Inside a robot's elbow, a 200 W motor has to hang where its belt runs, and slide to tighten it. The housing's rear face is the datum: it has an opening 78 mm wide and 90 mm high, with four M4 threads at ±45 mm across and ±11 mm along the belt's pull, counted from the motor's axis. The opening's middle lies 11 mm from that axis, toward the pull. The motor's face lies 64 mm inside, shaft pointing inward; the motor has a 60 mm square frame, a 50 mm pilot and four M4 holes on 70 mm, and the belt pulls with about 200 N, 88 mm from the datum. The belt needs 3 mm of travel either way. Yearly need: 300.

Motor face and bolting face are 64 mm apart, so the bracket becomes a hat. Its web lies on the motor's face, two legs run back beside the motor, and two feet turn outward onto the housing.

The legs are 72 mm apart outside, which leaves 3 mm to the opening and 3 mm to the motor. They taper from 62 mm at the web to 40 mm at the feet, and stand edge-on to the belt's pull, the stiff way. The feet are the weakest place. Each screw sees 200 × 88 / (2 × 22) = 400 N at 9 mm from the leg, or about 120 MPa in the 3 mm sheet.

Slots in the feet give the 3 mm of travel, and their screws are reached from outside. A 50.3 mm hole centres the motor.

Laser-cut S235 with four bends needs no tool of its own at this volume. Zinc plating keeps it from rusting.

CAD program (CadQuery, mm):

```python
"""Motor cradle.

The web's outer face lies on z = 0, with the motor's axis on z; the shaft points to -z, and the belt pulls toward -y.
The feet bear on the housing's rear face, the brief's datum, at z = 67.
BACK_X (that rear face) and ROLL_MOTOR_X are counted from the elbow's axis.
"""

import cadquery as cq

CLEAR = {3: 3.4, 4: 4.5, 5: 5.5, 6: 6.6, 8: 9, 10: 11, 12: 13.5, 16: 18}  # clearance holes

ROLL_MOTOR_PILOT, ROLL_MOTOR_CIRCLE = 50, 70  # diameters; 200 W

BACK_X = 15
CRADLE_SCREWS = [(-45, -11), (45, -11), (45, 11), (-45, 11)]

SHEET_T = 3
CRADLE_HALF, CRADLE_SPAN, CRADLE_BEND = 36, 50, 3  # to the outside of a leg, to the end of a foot; inside radius
ROLL_MOTOR_X = -49  # the motor's face
CRADLE_H = BACK_X - ROLL_MOTOR_X + SHEET_T  # to the underside of the feet
CRADLE_WEB_HALF, CRADLE_FOOT_HALF, CRADLE_TAPER = 31, 20, (16, CRADLE_H - 13)  # the legs narrow between these heights
CRADLE_TRAVEL = 3  # either way, to tighten the belt
CRADLE_PILOT = ROLL_MOTOR_PILOT + 0.3

out, t, r = CRADLE_HALF, SHEET_T, CRADLE_BEND
taper = [
    (CRADLE_WEB_HALF, -1),
    (CRADLE_WEB_HALF, CRADLE_TAPER[0]),
    (CRADLE_FOOT_HALF, CRADLE_TAPER[1]),
    (CRADLE_FOOT_HALF, CRADLE_H + t + 1),
]

# Bent sheet: half of the web, a leg and a foot, then mirrored
sheet = (
    cq.Workplane("XZ")
    .moveTo(0, 0)
    .lineTo(out - r - t, 0)
    .tangentArcPoint((out, r + t), relative=False)
    .lineTo(out, CRADLE_H - r)
    .tangentArcPoint((out + r, CRADLE_H), relative=False)
    .lineTo(CRADLE_SPAN, CRADLE_H)
    .lineTo(CRADLE_SPAN, CRADLE_H + t)
    .lineTo(out + r, CRADLE_H + t)
    .tangentArcPoint((out - t, CRADLE_H - r), relative=False)
    .lineTo(out - t, t + r)
    .tangentArcPoint((out - t - r, t), relative=False)
    .lineTo(0, t)
    .close()
    .extrude(CRADLE_WEB_HALF, both=True)
    .mirror("YZ", union=True)
)

side = (
    cq.Workplane("YZ")
    .polyline(taper + [(-y, z) for y, z in taper[::-1]])
    .close()
    .extrude(CRADLE_SPAN + 1, both=True)
)

pilot = cq.Workplane("XY").circle(CRADLE_PILOT / 2).extrude(t)

motor_holes = (
    cq.Workplane("XY")
    .polarArray(ROLL_MOTOR_CIRCLE / 2, 45, 360, 4)
    .circle(CLEAR[4] / 2)
    .extrude(t)
)

slots = (
    cq.Workplane("XY", origin=(0, 0, CRADLE_H))
    .pushPoints(CRADLE_SCREWS)
    .slot2D(2 * CRADLE_TRAVEL + CLEAR[4], CLEAR[4], 90)
    .extrude(t)
)

result = sheet.intersect(side).cut(pilot).cut(slots).cut(motor_holes)
```
